- Upper shell of a toy drone's removable battery. Millimetres; datum: bay centre, floor z 0, y toward the latch.
- Bay: 23.4 wide, y −24.9 to 25.15, roof z 16.9; posts at y 21 leave 23.0. The module hooks in at the −y end and swings up about y −24.9, z 5.8.
- Hook windows: x ±5.6, 3.6 wide at their sill, z 7.3, through a wall 1.1 thick.
- Lid: ABS, rim 22.5 × 49.1 at z 7.3; it must never come off.
- Cell: 20 × 38 × 9, leads at x −4.5 to −8.
- Upright boards, 0.8 thick: protection, 20.2 wide, y 21.1 to 21.9, top z 15.6; charger, y 17.8 to 18.6, top z 9.9, pushed up with 35 N by the USB plug.
- Header pins, x 6.75, z 8.7, reach y 16.8.
- Four contact blades enter from above: x 2.2 to 8.2, y 19.35.
- Landing: 5.3 N on the module.
- 100,000 a year; straight-opening moulds.

The case is an ABS tray, open downward, so that ribs and slots all lie along the pull; ABS also welds well. Walls are 1.05 mm, and the rim is 23 × 49.6 mm.

The swing shapes the latch end. A square upper corner would sweep to 50.9 mm from the pivot, and the bay allows 50.05. Leaning that end by 6.6° and rounding it brings it below 49.8. At the other end two prongs, 3 × 2 mm and 2.5 mm long, pass through the windows and rest on their sills.

A partition 1.2 mm thick keeps the pouch off the boards. It stops at x −3.5 to let the leads by and is notched 4.4 × 2.75 mm round the header's pins. Paired ribs hold the protection board in 0.96 mm slots. Two more, at x −2.4 and 0.2, end 0.15 mm above the charger board and take the plug's push. The plug sits at x 0, under the second rib, which can bear all 35 N: about 40 MPa on its tip, and ABS yields at 40 to 45 MPa. That leaves no margin for a push at every charge, so this rib must grow from 1.2 to 1.6 mm, toward the first one, which brings it to about 30 MPa.

The window for the blades is chamfered and runs long toward the prongs, since the blades enter on an arc.

CAD program (CadQuery, mm):

```python
"""Battery case."""

import math
import cadquery as cq

DRAFT = 1
DEEP_WALL = 1.1
INNER_R, OUTER_R, ROOT_R = 0.5, 1.5, 0.3  # inside and outside where moulded walls meet, and at the roots of ribs
FRAME_BOTTOM_Z = 18
BOARD_T = 0.8
COVER_Z = FRAME_BOTTOM_Z - DEEP_WALL
BAY_PLAY = 0.2
BATTERY_L = 49.6
BATTERY_W = 23
BATTERY_TOP_Z = COVER_Z - BAY_PLAY
BATTERY_SEAM_Z = 7.3
BATTERY_END_DRAFT = 6
BATTERY_CORNER_R = 1.7
CASE_WALL = 1.05
PRONG_X, PRONG_W, PRONG_L, PRONG_T = 5.6, 3, 2.5, 2
PARTITION_Y = 16.8
LINK = (3.8, 2.1, 2.5)
LINK_X = 6.75
LINK_Z = 8.7
LINK_PLAY = 0.3  # the partition is notched round the header's pins, which are clipped to 1 mm and end short of the cell's side
GUARD = (20.2, 8.1)
GUARD_Y = 21.1
CHARGER, CHARGER_Y, CHARGER_Z = (18.2, 6.8), GUARD_Y - LINK[2], 3.1  # charge board, facing it
BLADE_X = 5.2
CONNECTOR = (8, 3.5, 4)
CELL_PADS = [(-4.5, 13.6), (-7.8, 13.6)]


def tan(angle):
    return math.tan(math.radians(angle))


def oblong(x0, x1, y0, y1, z=0, radius=0):
    """A level rectangle, its corners rounded."""
    sketch = cq.Sketch().push([((x0 + x1) / 2, (y0 + y1) / 2)]).rect(x1 - x0, y1 - y0).reset()
    if radius:
        sketch = sketch.vertices().fillet(radius).reset()
    return sketch.moved(cq.Location((0, 0, z)))


def drafted(x0, x1, y0, y1, z, amount, draft, radius=0):
    """An oblong drawn up, or down if amount is negative, narrowing by the draft."""
    d = abs(amount) * tan(draft)
    wide = oblong(x0, x1, y0, y1, z, radius)
    narrow = oblong(x0 + d, x1 - d, y0 + d, y1 - d, z + amount, max(radius - d, 0))
    return cq.Workplane().placeSketch(wide, narrow).loft(ruled=True)


BLADE_Y = GUARD_Y - CONNECTOR[1] / 2


def blade_window(top):
    """Long toward the front, where the blades pass as the battery swings, and chamfered under z = top."""
    half, front, back = CONNECTOR[0] / 2 - 0.1, PARTITION_Y + 0.5, BLADE_Y + 1.5
    depth = DEEP_WALL + 0.1
    window = cq.Workplane(origin=(BLADE_X - half, front, top - depth)).box(2 * half, back - front, depth, centered=False)
    return window.union(drafted(BLADE_X - half - 0.4, BLADE_X + half + 0.4, front - 0.4, back + 0.4, top, -0.4, 45))


def battery_outline(z, inset=0, end=0):
    """The module's plan; end draws its head end in."""
    x, y = BATTERY_W / 2 - inset, BATTERY_L / 2 - inset
    return oblong(-x, x, -y, y - end, z, max(BATTERY_CORNER_R - inset, 0.3))


def case_body(inset=0):
    top = BATTERY_TOP_Z - inset
    rise = top - BATTERY_SEAM_Z
    return (
        cq.Workplane()
        .placeSketch(
            battery_outline(BATTERY_SEAM_Z, inset),
            battery_outline(top, inset + rise * tan(0.6), rise * tan(BATTERY_END_DRAFT)),
        )
        .loft()
        .faces(">Z")
        .edges()
        .fillet(max(OUTER_R - inset, INNER_R))
    )


def case_rib(x0, x1, y0, y1, z):
    """A rib that hangs from the case's roof down to z."""
    return drafted(min(x0, x1), max(x0, x1), y0, y1, BATTERY_TOP_Z, z - BATTERY_TOP_Z, 0.5)


def case_room():
    """The room in the case, with the partition that shields the pouch from the sockets, and the protection board's slots."""
    partition_x = CELL_PADS[0][0] + 1
    room = case_body(CASE_WALL).cut(
        case_rib(partition_x, BATTERY_W, PARTITION_Y - 0.6, PARTITION_Y + 0.6, BATTERY_SEAM_Z)
    )
    roots = cq.selectors.BoxSelector(
        (partition_x + 1, PARTITION_Y - 0.7, BATTERY_SEAM_Z + 1),
        (BATTERY_W, PARTITION_Y + 0.7, BATTERY_TOP_Z),
    )
    room = room.edges(roots).fillet(ROOT_R)
    for s in (1, -1):
        for y0, y1 in ((GUARD_Y - 1.1, GUARD_Y - 0.08), (GUARD_Y + BOARD_T + 0.08, BATTERY_L)):
            room = room.cut(case_rib(s * (GUARD[0] / 2 - 0.8), s * BATTERY_W, y0, y1, BATTERY_SEAM_Z))
    for x in (-2.4, 0.2):  # take the push of the USB plug
        room = room.cut(case_rib(x - 0.6, x + 0.6, PARTITION_Y, CHARGER_Y + 0.3, CHARGER_Z + CHARGER[1] + 0.15))
    half, top = LINK[0] / 2 + LINK_PLAY, LINK_Z + LINK[1] / 2 + LINK_PLAY  # the notch for the header's pins
    return room.union(
        drafted(LINK_X - half, LINK_X + half, PARTITION_Y - 1, CHARGER_Y, BATTERY_SEAM_Z, top - BATTERY_SEAM_Z, DRAFT)
    )


def make_battery_case():
    """The deep half, open downward, with the two prongs and the slots for the protection board."""
    case = case_body()
    for s in (1, -1):
        case = case.union(
            drafted(
                s * PRONG_X - PRONG_W / 2,
                s * PRONG_X + PRONG_W / 2,
                -BATTERY_L / 2 - PRONG_L,
                -BATTERY_L / 2 + 0.5,
                BATTERY_SEAM_Z,
                PRONG_T,
                5,
                radius=0.4,
            )
        )
    return case.cut(case_room()).cut(blade_window(BATTERY_TOP_Z))


result = make_battery_case()
```
